Inboard half of a walking frame's left thigh housing; it carries both joint drives. Datum: hip axis at the parting plane; depths run inboard.

- Knee axis: parallel, 420 mm below.
- Each axis: needle cup 31.75 × 12.7, bottom 18.6 deep, up to 9 kN. Round it swings a gear sector with a 48 mm dish, open from 4.5 deep. Rim radius and depth: hip 42 and 18, knee 52.8 and 19.
- The sectors never sweep 80° (hip) and 90° (knee) of arc facing the thigh's ends. Stop them there against 76 and 204 N m.
- Gearmotors, up to 52 across, lie on the centreline in the parting plane. Bracket ears, 68 × 28 × 8, seat 12 deep from 43.5 and 54 mm off the axes; M4 holes 58 × 18 apart, and midway two 5 mm dowel holes, 58 apart. From the same stations the brackets' bodies, 42.6 square and 36 long, lie on the motors' centreline.
- Two driver boards, 124 × 28.
- At each axis a 29 mm sensor board, 21.5 deep, serviced from the inner face.
- Over each gear lies a 1.5 mm guard, flush with the parting plane, of radius 45.5 (hip) and 56 (knee). Toward the motors it is squared out to 76 wide and ends at the bracket. Its two M3 screws are 66 apart, 37.5 and 48 mm off the axes toward the motors.
- A clip for the wires takes an M4 screw at the rear wall.
- A cover closes it.
- Room: 32 deep, 130 wide.
- Two a year.

Bearings, gears and motors must keep their places to each other, so one piece of 7075-T6 plate, milled 28 mm deep and 116 wide, holds all but the outer bearings, which sit in the cover.

At each axis a 46 mm boss stands up inside the gear's dish and holds the needle cup. That brings the bearing close to the parting plane without taking room from the teeth. The arc that the sector never sweeps stays as a block, and its two faces are the joint's stops. Behind 8 mm walls the block is hollow, to save mass.

The bracket seats are milled pads with four M4 threads and two 5 mm dowels each, so that a drive goes back into the same mesh after service.

Between them the bay has 3 mm walls and a 2 mm floor, with bosses for boards and cover screws. Strips under the motors go 0.3 mm deeper. The sensor boards sit in 30 mm rooms cut from the inner face, each with a recess for a lid.

The model, in CadQuery:

```python
"""Thigh body left. Origin on the hip axis in the parting plane; x to the rear, y up, z outboard, so depths are negative.

Stations run along the thigh from a joint's axis.
"""

import math
import cadquery as cq

KNEE_Z = 500
HIP_Z = 920
THIGH_L = HIP_Z - KNEE_Z
HIP_BACK = 30
HIP_FORWARD = 90
KNEE_BEND = 110
PRESS = 0.03  # on the seats of the needle cups
TIGHT = 0.02  # holes for pressed pins are so much under size
LEAD = 0.5  # lead-in chamfer
BREAK = 0.3  # lead-in of small holes and pins
EDGE = 1  # chamfer of outside edges
CORNER, SMALL_CORNER = 5, 3.5  # inside corners of pockets and outlines
REAM_STOCK, REAM_RUNOUT = 0.2, 1  # the drilled hole under a blind reamed one
PITCH = {3: 0.5, 4: 0.7}  # ISO 261 coarse
HALF_T, HALF_W, TOP_R, CREASE_S = 28, 58, 48, 90
WALL = 3
FLOOR_Z = 26
NOOKS = [(48.25, THIGH_L - 55, 13.5, 26), (-45.5, 59.5, 10.5, 17)]  # x, station, width and length of the pockets beside the brackets
STRIP_W, STRIP_Z = 20, 26.3  # room for the motors and the knee's gearhead in both floors
BOSS_R, BOSS_Z = 23, -5.7  # bearing boss within the wheel's dish
STOP_R, STOP_WALL = 30.5, 8  # the block that the ends of the wheel's sector meet begins here, and is hollow between two such walls
PAD_W, PAD_Z, PAD_LEAD = 72, -12, 1.5  # seat of the motor bracket
CHANNEL_W = 43  # the bracket fills it, and with a bead of silicone round its ears shuts the gears off from the bay
GUARD_T, GUARD_RIM, GUARD_W, GUARD_PLAY = 1.5, 2, 76, 0.2  # lid of the wheel's chamber
GUARD_SCREW_X, GUARD_SCREW_AHEAD, GUARD_THREAD = 33, 6, 6
COVER_SCREW_X, COVER_END_SCREW_X, COVER_SCREW_S, COVER_SCREW_PITCH, COVER_SCREW_ROWS = 52, 45, 46, 75, 5
COVER_THREAD = 13
BODY_BOSS_R = 4
COVER_DOWEL_X, COVER_DOWEL_S, COVER_DOWEL_D, COVER_DOWEL_L = 47, 60, 8, 20
CAP_D = 58
CAP_SINK = 1.5
CAP_SCREW_R, CAP_THREAD = 19.5, 6.5
SENSOR_ROOM_D, SENSOR_Z, SENSOR_WINDOW_D = 30, -21.5, 15
SENSOR_SCREW_R = 11
GROOVE_W, GROOVE_Z, GROOVE_ANGLE, GROOVE_FROM, NOTCH_TO = 8, -25.7, 11, 27.5, 24.5  # way of the sensor's lead, stopped with silicone under the bracket
DRIVER_BEHIND = 62.5
DRIVER_X = 33.5
DRIVER_Z = -20
DRIVER_HOLES = [(-34, 0), (34, -10), (34, 10)]
DRIVER_BOSS_D = 6.5
DRIVER_THREAD = 5.2
CLIP_X, CLIP_S, CLIP_Z, CLIP_THREAD = 49, 234, -17, 7  # on a low boss at the rear wall

B168_D, B168_L = 31.75, 12.7  # needle bearing B-168, full complement
CUP_SINK = 0.2  # the cups are pressed onto shoulders, and end under the face
INNER_SEAT_Z = BOSS_Z - CUP_SINK - B168_L
PINION_SHIFT, PINION_ADDENDUM = 0.35, 1
SECTOR = 160
SECTOR_START = -150
PINION_PLAY = 1
MOTOR_D = 52
MOTOR_L = 22
ENCODER_L = 6
BRACKET_L = 36
EAR_L = 28
EAR_HOLE_X, EAR_SCREW_PITCH, EAR_THREAD, EAR_DOWEL_D, EAR_DOWEL_L = 29, 18, 9.5, 5, 16


class Drive:
    """What differs between hip and knee."""

    def __init__(self, low, high, module, teeth, toe, chamber_r, chamber_z, gearhead_d, gearhead_l):
        self.low, self.high = low, high  # the joint's range
        self.module = module
        self.teeth = teeth  # of pinion and wheel
        self.toe = toe  # the station of the teeth's small end
        self.chamber_r = chamber_r  # the wheel's chamber; the bracket's face stands at its rim
        self.chamber_z = chamber_z
        self.gearhead_d = gearhead_d
        self.gearhead_s = chamber_r + BRACKET_L
        self.motor_s = self.gearhead_s + gearhead_l
        self.bay_s = chamber_r + EAR_L - EDGE


HIP = Drive(low=-HIP_BACK, high=HIP_FORWARD, module=2, teeth=(12, 42), toe=31, chamber_r=43.5, chamber_z=-21.5,
            gearhead_d=42, gearhead_l=70)
KNEE = Drive(low=0, high=KNEE_BEND, module=25.4 / 12, teeth=(10, 50), toe=36, chamber_r=54, chamber_z=-23.2,  # diametral pitch 12
             gearhead_d=52, gearhead_l=78.5)
DRIVES = (HIP, KNEE)


def turned(point, degrees):
    """A point of a sketch, turned about the origin."""
    c, s = math.cos(math.radians(degrees)), math.sin(math.radians(degrees))
    return point[0] * c - point[1] * s, point[0] * s + point[1] * c


def hole(body, points, mouth, d, depth):
    """Holes from the z of their mouths, down or, where the depth is negative, up."""
    return body.cut(cq.Workplane("XY", origin=(0, 0, mouth)).pushPoints(points).circle(d / 2).extrude(-depth))


def lead_hole(body, points, mouth, d, depth, lead):
    """Holes that open upward, with a lead-in chamfer."""
    plane = cq.Workplane("XY", origin=(0, 0, mouth))
    return body.copyWorkplane(plane).pushPoints(points).cskHole(d, d + 2 * lead, 90, depth)


def blind_thread(body, points, mouth, d, depth):
    body = hole(body, points, mouth, d, depth)
    return hole(body, points, mouth, d - PITCH[d], depth + math.copysign(2 * PITCH[d], depth))


def blind_reamed(body, points, mouth, d, depth, under=0):
    body = lead_hole(body, points, mouth, d - under, depth, BREAK)
    return hole(body, points, mouth, d - REAM_STOCK, depth + REAM_RUNOUT)


def pinion_toe_r(drive):
    """Radius of the pinion's tips at the small end of the teeth."""
    angle = math.atan2(*drive.teeth)
    cone_l = drive.module * math.hypot(*drive.teeth) / 2
    c, s, up = math.cos(angle), math.sin(angle), (PINION_ADDENDUM + PINION_SHIFT) * drive.module
    return (cone_l * s + up * c) * drive.toe / (cone_l * c - up * s)


def ear_screws(drive):
    return [(i * EAR_HOLE_X, j * EAR_SCREW_PITCH / 2 - drive.chamber_r - EAR_L / 2) for i in (-1, 1) for j in (-1, 1)]


def ear_dowels(drive):
    return [(way * EAR_HOLE_X, -drive.chamber_r - EAR_L / 2) for way in (-1, 1)]


def guard_screws(drive):
    return [(way * GUARD_SCREW_X, GUARD_SCREW_AHEAD - drive.chamber_r) for way in (-1, 1)]


def at_joints(points):
    """points(drive) gives points in a joint's frame; these are both joints' in the thigh's."""
    return [*points(HIP), *[(-x, -THIGH_L - y) for x, y in points(KNEE)]]


def on_joint(solid, drive):
    """The same for a solid of one drive."""
    if drive is KNEE:
        return solid.rotate((0, 0, 0), (0, 0, 1), 180).translate((0, -THIGH_L, 0))
    return solid


def front_of(drive):
    """The sign of x at the front of a left joint."""
    return -1 if drive is HIP else 1


def driver_screws(drive):
    return [(front_of(drive) * (DRIVER_X + across), -drive.gearhead_s - DRIVER_BEHIND - along) for along, across in DRIVER_HOLES]


AXES = at_joints(lambda drive: [(0, 0)])
COVER_SCREWS = [(way * (COVER_SCREW_X if row else COVER_END_SCREW_X), -COVER_SCREW_S - row * COVER_SCREW_PITCH) for way in (1, -1) for row in range(COVER_SCREW_ROWS)]
COVER_DOWELS = at_joints(lambda drive: [(COVER_DOWEL_X, -COVER_DOWEL_S)])
CAP_SCREWS = [turned((0, CAP_SCREW_R), 120 * k) for k in range(3)]
SENSOR_SCREWS = at_joints(lambda drive: [turned((way * SENSOR_SCREW_R, 0), front_of(drive) * GROOVE_ANGLE) for way in (1, -1)])
CLIP_SCREW = (CLIP_X, -CLIP_S)
TANGENT = math.degrees(math.acos(TOP_R / math.hypot(HALF_W, CREASE_S)) - math.atan2(CREASE_S, HALF_W))  # where the flanks leave the top's arc


def thigh_outline():
    x, y = turned((TOP_R, 0), TANGENT)
    return (
        cq.Workplane("XY")
        .moveTo(HALF_W, -THIGH_L)
        .lineTo(HALF_W, -CREASE_S)
        .lineTo(x, y)
        .threePointArc((0, TOP_R), (-x, y))
        .lineTo(-HALF_W, -CREASE_S)
        .lineTo(-HALF_W, -THIGH_L)
        .threePointArc((0, -THIGH_L - HALF_W), (HALF_W, -THIGH_L))
        .close()
    )


def bay(floor):
    """The long pocket for motors and boards, less the bosses that stand on a floor at that z."""
    start, end, r = HIP.bay_s, THIGH_L - KNEE.bay_s, BODY_BOSS_R
    c, s = turned((1, 0), TANGENT)
    inner_w, inner_r = HALF_W - WALL, TOP_R - WALL
    side = [((inner_r + start * s) / c, -start), (inner_w, (inner_r - inner_w * c) / s), (inner_w, -end)]
    pocket = cq.Workplane("XY").polyline(side + [(-x, y) for x, y in side[::-1]]).close().extrude(floor)
    for x, y in COVER_SCREWS + [CLIP_SCREW] * (floor < CLIP_Z):
        boss = cq.Workplane("XY").center(math.copysign(HALF_W, x), y).rect(2 * (HALF_W - abs(x) + r), 2 * r).extrude(floor)
        pocket = pocket.cut(boss)
    # the bosses' own corners, then those along the walls
    pocket = pocket.edges("|Z").filter(lambda e: abs(e.Center().x) < 50).fillet(1.5)
    pocket = pocket.edges("|Z").filter(lambda e: abs(e.Center().x) > 51).fillet(CORNER)
    if floor < DRIVER_Z:
        pocket = pocket.cut(cq.Workplane("XY").pushPoints(at_joints(driver_screws)).circle(DRIVER_BOSS_D / 2).extrude(floor))
    return pocket


def rounded_pocket(x, start, width, length, floor):
    """A pocket with round corners that runs from a station on."""
    return cq.Workplane("XY").center(x, -start - length / 2).rect(width, length).extrude(floor).edges("|Z").fillet(CORNER)


def pinion_room(drive):
    """What pinion and bracket need, seen along the joint's axis and drawn on into the bay."""
    toe = pinion_toe_r(drive) + PINION_PLAY + LEAD
    side = [(toe, PINION_PLAY - drive.toe), (CHANNEL_W / 2, 2 - drive.chamber_r), (CHANNEL_W / 2, -drive.bay_s - 4 * CORNER)]
    return (
        cq.Workplane("XY")
        .polyline([(-x, y) for x, y in side] + side[::-1])
        .close()
        .extrude(-CHANNEL_W / 2)
        .edges("|Z")
        .fillet(CORNER)
    )


def guard_rebate(drive):
    return (
        cq.Workplane("XY")
        .circle(drive.chamber_r + GUARD_RIM + GUARD_PLAY)
        .extrude(-GUARD_T)
        .union(rounded_pocket(0, 0, GUARD_W + 2 * GUARD_PLAY, drive.chamber_r + CORNER + EDGE, -GUARD_T))
    )


def bracket_pad(drive):
    start = drive.chamber_r - PAD_LEAD
    return rounded_pocket(0, start, PAD_W, drive.bay_s + 2 * CORNER - start, PAD_Z)


def motor_strip(drive):
    start, end = drive.motor_s if drive.gearhead_d < MOTOR_D else drive.gearhead_s, drive.motor_s + MOTOR_L + ENCODER_L
    return rounded_pocket(0, start - 2 * EDGE, STRIP_W, end - start + 4 * EDGE, -STRIP_Z)


def chamber(drive):
    return cq.Workplane("XY").circle(drive.chamber_r).extrude(BOSS_Z)


def stop_angles(drive):
    return SECTOR_START + drive.high - drive.low + SECTOR / 2, SECTOR_START - SECTOR / 2 + 360


def stop_hollow(drive):
    first, last = stop_angles(drive)
    middle = (first + last) / 2
    inner, outer = STOP_R + WALL, drive.chamber_r
    inner_x, outer_x = math.sqrt(inner**2 - STOP_WALL**2), math.sqrt(outer**2 - STOP_WALL**2)
    return (
        cq.Workplane("XY")
        .moveTo(*turned((inner_x, STOP_WALL), first))
        .lineTo(*turned((outer_x, STOP_WALL), first))
        .threePointArc(turned((outer, 0), middle), turned((outer_x, -STOP_WALL), last))
        .lineTo(*turned((inner_x, -STOP_WALL), last))
        .threePointArc(turned((inner, 0), middle), turned((inner_x, STOP_WALL), first))
        .close()
        .extrude(drive.chamber_z)
        .edges("|Z")
        .fillet(SMALL_CORNER)
    )


def sector_room(drive):
    """The chamber less the bearing boss and the stop block, which fills what the sector doesn't sweep."""
    first, last = stop_angles(drive)
    middle = (first + last) / 2
    return (
        cq.Workplane("XY")
        .moveTo(*turned((STOP_R, 0), first))
        .lineTo(*turned((drive.chamber_r, 0), first))
        .threePointArc(turned((-drive.chamber_r, 0), middle), turned((drive.chamber_r, 0), last))
        .lineTo(*turned((STOP_R, 0), last))
        .threePointArc(turned((STOP_R, 0), middle), turned((STOP_R, 0), first))
        .close()
        .extrude(drive.chamber_z)
        .edges("|Z")
        .fillet(SMALL_CORNER)
        .cut(cq.Workplane("XY").circle(BOSS_R).extrude(drive.chamber_z))
    )


def lead_way(drive, start, end):
    """A slot along the way of a sensor's lead, between two radii."""
    angle = front_of(drive) * GROOVE_ANGLE
    centre = turned((0, -(start + end) / 2), angle)
    return cq.Workplane("XY").pushPoints([centre]).slot2D(end - start + GROOVE_W, GROOVE_W, 90 + angle)


def lead_groove(drive):
    return lead_way(drive, GROOVE_FROM, drive.bay_s + CORNER).extrude(GROOVE_Z)


def lead_notch(drive):
    return lead_way(drive, 0, NOTCH_TO).extrude(-HALF_T).translate((0, 0, SENSOR_Z))


def make_thigh_body_left():
    """The inboard half, which carries the drives and boards."""
    body = thigh_outline().extrude(-HALF_T)
    body = body.faces("<Z").edges().chamfer(EDGE)
    body = body.faces(">Z").edges().chamfer(LEAD)
    for floor in (CLIP_Z, DRIVER_Z, -FLOOR_Z):
        body = body.cut(bay(floor))
    for x, s, width, length in NOOKS:
        body = body.cut(rounded_pocket(x, s - length / 2, width, length, -FLOOR_Z))
    for pocket in (motor_strip, guard_rebate, bracket_pad, pinion_room, chamber, lead_groove, sector_room, stop_hollow):
        for drive in DRIVES:
            body = body.cut(on_joint(pocket(drive), drive))
    body = lead_hole(body, AXES, BOSS_Z, B168_D - PRESS, BOSS_Z - INNER_SEAT_Z, LEAD)
    body = blind_thread(body, COVER_SCREWS, 0, 4, COVER_THREAD)
    body = blind_thread(body, [CLIP_SCREW], CLIP_Z, 4, CLIP_THREAD)
    body = blind_thread(body, at_joints(ear_screws), PAD_Z, 4, EAR_THREAD)
    body = blind_thread(body, at_joints(driver_screws), DRIVER_Z, 3, DRIVER_THREAD)
    body = blind_thread(body, at_joints(guard_screws), -GUARD_T, 3, GUARD_THREAD)
    body = blind_reamed(body, COVER_DOWELS, 0, COVER_DOWEL_D, COVER_DOWEL_L / 2, TIGHT)
    body = blind_reamed(body, at_joints(ear_dowels), PAD_Z, EAR_DOWEL_D, EAR_DOWEL_L / 2, TIGHT)
    # the sensors' rooms, from the inner face
    body = hole(body, AXES, -HALF_T, CAP_D, -CAP_SINK)
    body = hole(body, AXES, -HALF_T, SENSOR_ROOM_D, -(HALF_T + SENSOR_Z))
    for drive in DRIVES:
        body = body.cut(on_joint(lead_notch(drive), drive))
    body = hole(body, AXES, 0, SENSOR_WINDOW_D, HALF_T)
    body = hole(body, SENSOR_SCREWS, 0, 2.5, HALF_T)
    return blind_thread(body, at_joints(lambda drive: CAP_SCREWS), CAP_SINK - HALF_T, 3, -CAP_THREAD)


result = make_thigh_body_left()
```
